Two driven wheels, hidden in the front paws, move and steer a 0.5 kg toy puppy on hard indoor floors. Each needs a tyre.

- The hub is a plain plastic drum, 8 mm wide, 23.0 mm across at one edge and 23.2 mm at the other, with no flange or groove.
- The wheel with its tyre measures 28 mm across.
- The tread passes on about 0.9 N in normal driving. When a child pushes the dog, up to 3.1 N acts before a clutch slips.
- It must not creep round the hub or walk off it, mark the floor, or need glue.
- Quantity: 200,000 a year.

Grip decides the material: a soft thermoplastic elastomer holds on smooth floors and can be injection moulded quickly at 200,000 a year.

The bore is 22.5 mm, at least 2 percent smaller than the hub, so the tyre is stretched on and holds by its own tension. That replaces glue and needs no flange. Whether it creeps under a 3.1 N push has to be tried, since the hold depends on the grade's hardness.

The tyre is 8 mm wide, like the hub, and 2.5 mm thick. It is moulded 27.5 mm across, because it grows on the hub: the bore is stretched from 22.54 to 23.1 mm on average and the wall thins by about 0.03 mm, which adds 0.56 - 2 x 0.03 = 0.5 mm and brings the wheel to 28 mm. Moulded at 28 mm, it would end at about 28.5 mm, 0.5 mm too much. Its outer edges have a 1.6 mm radius, so they roll over joints in the floor and do not catch when the dog turns. Thirty-six cross grooves, 0.9 mm wide and 0.4 mm deep, give the tread its look and some bite. The mould parts round the middle.

The part in build123d (millimetres):

```python
"""Tyre."""

import math
from build123d import *

Z = Vector(0, 0, 1)
SUB = Mode.SUBTRACT
WHEEL_R = 14
TYRE_R = WHEEL_R - 0.25  # as moulded; on the hub it grows to the wheel's radius
WHEEL_W = 8
HUB_D = 23
TREADS = 36


def outline(points, r=0.0, grow=0.0):
    """A polygon with corners of radius r, or of a point's own third number, grown outward."""
    p = [Vector(q[0], q[1]) for q in points]
    hand = math.copysign(1, sum(a.cross(b).Z for a, b in zip(p, p[1:] + p[:1])))
    corners = []
    for k, q in enumerate(points):
        a, b = (p[k] - p[k - 1]).normalized(), (p[(k + 1) % len(p)] - p[k]).normalized()
        turn = math.atan2(a.cross(b).Z, a.dot(b))
        tip = p[k] + (a + b).cross(Z) * (hand * grow / (1 + a.dot(b)))
        radius = q[2] if len(q) > 2 else r
        radius = radius and max(radius + grow * math.copysign(1, turn * hand), 0.1)
        back = radius * math.tan(abs(turn) / 2)
        corners.append((tip - a * back, tip + (b - a).normalized() * (radius / math.cos(turn / 2) - radius), tip + b * back))
    edges = []
    for (a, m, b), (c, _, _) in zip(corners, corners[1:] + corners[:1]):
        edges += [Edge.make_three_point_arc(a, m, b)] if (a - b).length > 1e-6 else []
        edges += [Edge.make_line(b, c)] if (c - b).length > 1e-6 else []
    return Wire(edges)


def treaded(*section):
    with BuildPart() as tyre:
        with BuildSketch(Plane.XZ):
            add(Face(outline(section)))
        revolve(axis=Axis.Z)
        with PolarLocations(TYRE_R, TREADS, 180 / TREADS):
            Box(0.8, 0.9, WHEEL_W, mode=SUB)
    return tyre.part


bore, w = HUB_D / 2 * 0.98, WHEEL_W / 2  # stretched over the hub

result = treaded((bore, -w), (TYRE_R, -w, 1.6), (TYRE_R, w, 1.6), (bore, w))
```
